The fixed core of a drone's outrunner motor: it carries the stator and both shaft bearings, and bolts to the motor's housing.

Heights are from the housing's top face, on the motor's axis.
- Housing: a 19 mm recess 2 mm deep, four M3 screws from below on a 25 mm circle, and a slot of 12.6 x 5.4 mm for the leads, centred 15.3 mm off the axis. The slot lies across the radius, midway between two of the screws.
- Stator: 14 mm bore, 15 mm tall, its lower face at 8 mm. Its windings come down to 6 mm outside radius 9.
- Bearings 4 x 11 x 4 mm at 3 to 7 and 21 to 25 mm. The upper one arrives already pressed on the shaft. A clip on the shaft turns just below the lower one.
- The rotor's rim, 42 mm across, turns above 6.5 mm.

Loads: 27 N of lift, 0.7 N m of peak torque, and 1.1 N m of rocking at the shaft. Rain reaches it. 8,000 a year.

Both bearing seats must share one axis, so the base is turned from 6061 bar, with holes and slot milled after.

A foot 40 mm across and 5 mm thick stays under windings and rotor. An 18.92 mm pilot centres it in the housing. The stator slides over a 13.96 mm tube on to a 16 mm shoulder at 8 mm, and is bonded. Peak torque puts only about 0.15 MPa on that bond.

Rocking is 1.1 N m over 18 mm, or 61 N at each bearing. The lower seat is 0.012 mm under size for a press fit. A base 60 degrees warmer outgrows the steel ring by about 0.008 mm, and the 0.004 mm left is less than the ring's own tolerance, so this seat is wetted with retaining compound too. The bearing butts upward on a 9.5 mm land, which takes the lift. The upper seat is 0.025 mm over size, so the bearing slides in with retaining compound and no press force passes through its balls.

Below the lower bearing the bore opens to 17 mm, room to push the clip on sideways. Three 7 mm holes take about 1.5 g out of the foot.

The model, in CadQuery:

```python
"""Motor base."""

import cadquery as cq

FOOT_D, FOOT_T, PILOT_D, PILOT_H, CLIP_ROOM_D, MOTOR_PCD = 40, 5, 19, 1.5, 17, 25
STATOR_BORE = 14
STATOR_Z = 8
STATOR_SEAT_D = 16
BEARING_D = 11
BEARING_W = 4
BEARING_Z = (3, 21)
BEARING_LAND_D = 9.5
BEARING_GRIP = 0.012
BEARING_SLIP = 0.025
VENT_D = 7
LEAD_X = 15.3
LEAD_SLOT = (12.6, 5.4)


def turned(profile):
    """Revolves (radius, z) points about z."""
    return cq.Workplane("XZ").polyline(profile).close().revolve(360, (0, 0, 0), (0, 1, 0))


BASE_TOP = BEARING_Z[1] + BEARING_W
BEARING_SEATS = ((BEARING_D - BEARING_GRIP) / 2, (BEARING_D + BEARING_SLIP) / 2)
BASE_PROFILE = [(PILOT_D / 2 - 0.4, -PILOT_H), (PILOT_D / 2 - 0.04, 0.4 - PILOT_H), (PILOT_D / 2 - 0.04, 0), (FOOT_D / 2, 0), (FOOT_D / 2, FOOT_T), (STATOR_SEAT_D / 2, FOOT_T),
                (STATOR_SEAT_D / 2, STATOR_Z), (STATOR_BORE / 2 - 0.02, STATOR_Z), (STATOR_BORE / 2 - 0.02, BASE_TOP - 0.4), (STATOR_BORE / 2 - 0.4, BASE_TOP)]

(seat, slip), land = BEARING_SEATS, BEARING_LAND_D / 2
bore = turned([(0, -PILOT_H), (CLIP_ROOM_D / 2, -PILOT_H), (CLIP_ROOM_D / 2, BEARING_Z[0]), (seat + 0.3, BEARING_Z[0]), (seat, BEARING_Z[0] + 0.3), (seat, BEARING_Z[0] + BEARING_W),
               (land, BEARING_Z[0] + BEARING_W), (land, BEARING_Z[1]), (slip, BEARING_Z[1]), (slip, BASE_TOP - 0.3), (slip + 0.3, BASE_TOP), (0, BASE_TOP)])

motor_holes = cq.Workplane("XY").polarArray(MOTOR_PCD / 2, 45, 360, 4).circle(3 / 2).extrude(FOOT_T)
vents = cq.Workplane("XY").pushPoints([(0, 14), (-14, 0), (0, -14)]).circle(VENT_D / 2).extrude(FOOT_T)
lead_slot = cq.Workplane("XY").pushPoints([(LEAD_X, 0)]).slot2D(*LEAD_SLOT, 90).extrude(FOOT_T)

result = (
    turned([(0, -PILOT_H), *BASE_PROFILE, (0, BASE_TOP)])
    .cut(bore)
    .cut(motor_holes)
    .cut(vents)
    .cut(lead_slot)
)
```
